- Closes the underside of a robot vacuum's sprung bumper, on its left half, and keeps the bumper from lifting off the chassis.
- Datum: the robot's axis at floor level; angles run left from straight ahead.
- Bumper: outer radius 165.5 mm, wall 3 mm, underside at z 23.8. Bosses for 2.2 mm screws at radius 158, at 17°, 56° and 83°. It ends at x −6.
- Chassis: wall at radius 143.5; above it a ledge at z 21.6, out to radius 149.7. Both end at a slanted step, on the line x + y = 144 (x ahead, y to the left); behind it the chassis stands in the strip's way.
- Floor sensor pods, 36 mm long, reach out to radius 152.8 at 0° and 65.5°.
- Motion with the bumper: 4 mm back, 1.5 mm to each side.
- Stay at least 15 mm above the floor.
- 100,000 a year.

The strip must reach under the ledge, yet touch nothing through 4 mm of travel. Its inner edge has a radius of 148.4 mm: 4.9 mm from the chassis wall, and still more than 1 mm under the ledge.

Two small ribs, at 27° and 77°, rise to 0.3 mm below the ledge. If the bumper is knocked upward, they meet the ledge and hold it down.

Notches round the sensor pods go out to radius 157.5, which leaves 4.7 mm. The one at 65.5° is 44.4 mm long, because there most of the rearward travel runs along the pod.

From its outer edge the strip slopes down and inward to z 17.5, so it rides up on low obstacles. Screw heads are sunk in 5 mm holes.

It is moulded in ABS, and the mould parts on a cone that follows the slope.

CAD program (CadQuery, mm):

```python
"""Left bumper strip."""

import math
import cadquery as cq

WALL = 2
RIB = 1.6
DRAFT = 0.6
BIG, SMALL = 2.9, 2.2  # thread-forming screws
CLEAR = {BIG: 3.2, SMALL: 2.4}
LEDGE_Z = 21.6
CLIFF_ANGLES = (0, 65.5, -65.5)
BUMPER_R = 165.5
BUMPER_WALL = 3
BUMPER_Z = 23.8
BUMPER_END = -6
STRIP_R, STRIP_Z, STRIP_EDGE = 148.4, 17.5, (163, 21)
STRIP_SCREW_R, STRIP_SCREWS, STRIP_SEAT = 158, (17, 56, 83), 22.2
STRIP_NOTCH_R, STRIP_NOTCHES = 157.5, (39, 44.4, 44.4)
SLIDE_PADS = (27, 77)


def polar(r, angle):
    return r * math.cos(math.radians(angle)), r * math.sin(math.radians(angle))


strip_screws = [polar(STRIP_SCREW_R, a) for a in STRIP_SCREWS]

edge_r, edge_z = STRIP_EDGE
profile = (
    cq.Sketch()
    .polygon([
        (STRIP_R, STRIP_Z),
        (edge_r, edge_z),
        (BUMPER_R, BUMPER_Z - 0.8),
        (BUMPER_R, BUMPER_Z),
        (BUMPER_R - BUMPER_WALL, BUMPER_Z),
        (edge_r - 1, edge_z + 1.8),
        (STRIP_R, STRIP_Z + WALL),
        (STRIP_R, STRIP_Z),
    ])
    .vertices(cq.selectors.NearestToPointSelector((edge_r, edge_z, 0)))
    .fillet(3)
)
strip = cq.Workplane("XZ").placeSketch(profile).revolve(360, (0, 0, 0), (0, 1, 0))

tip = BUMPER_END + BUMPER_R
sector = (
    cq.Workplane("XY", origin=(0, 0, BUMPER_Z))
    .polyline([
        (140, 0.1),
        (200, 0.1),
        (200, 180),
        (BUMPER_END, 180),
        (BUMPER_END, BUMPER_R - 1),
        (tip - 141, 135),
    ])
    .close()
    .extrude(-BUMPER_Z, taper=DRAFT)
)
strip = strip.intersect(sector)

bosses = (
    cq.Workplane("XY", origin=(0, 0, BUMPER_Z))
    .pushPoints(strip_screws)
    .circle(7.4 / 2)
    .extrude(edge_z - 0.15 - BUMPER_Z, taper=-DRAFT)
)
strip = strip.union(bosses)

# they keep the bumper down, under the ledge
slide_pad = (
    cq.Workplane("XY", origin=(0, 0, STRIP_Z + RIB))
    .center(STRIP_R + (0.1 + 5) / 2, 0)
    .rect(5 - 0.1, RIB)
    .extrude(LEDGE_Z - 0.3 - STRIP_Z - RIB, taper=DRAFT)
)
for angle in SLIDE_PADS:
    strip = strip.union(slide_pad.rotate((0, 0, 0), (0, 0, 1), angle))

for angle, width in zip(CLIFF_ANGLES, STRIP_NOTCHES):
    mouth = width / 2 + 3
    notch = (
        cq.Sketch()
        .polygon([
            (STRIP_NOTCH_R, -width / 2),
            (STRIP_NOTCH_R, width / 2),
            (STRIP_R - 1.5, width / 2),
            (STRIP_R - 4, mouth + 2),
            (STRIP_R - 4, -mouth - 2),
            (STRIP_R - 1.5, -width / 2),
            (STRIP_NOTCH_R, -width / 2),
        ])
        .vertices(">>X[1]")
        .fillet(2)
    )
    strip = strip.cut(
        cq.Workplane("XY").placeSketch(notch).extrude(BUMPER_Z).rotate((0, 0, 0), (0, 0, 1), angle)
    )

strip = strip.cut(cq.Workplane("XY").pushPoints(strip_screws).circle(5 / 2).extrude(STRIP_SEAT))
strip = strip.cut(cq.Workplane("XY").pushPoints(strip_screws).circle(CLEAR[SMALL] / 2).extrude(BUMPER_Z))

result = strip
```
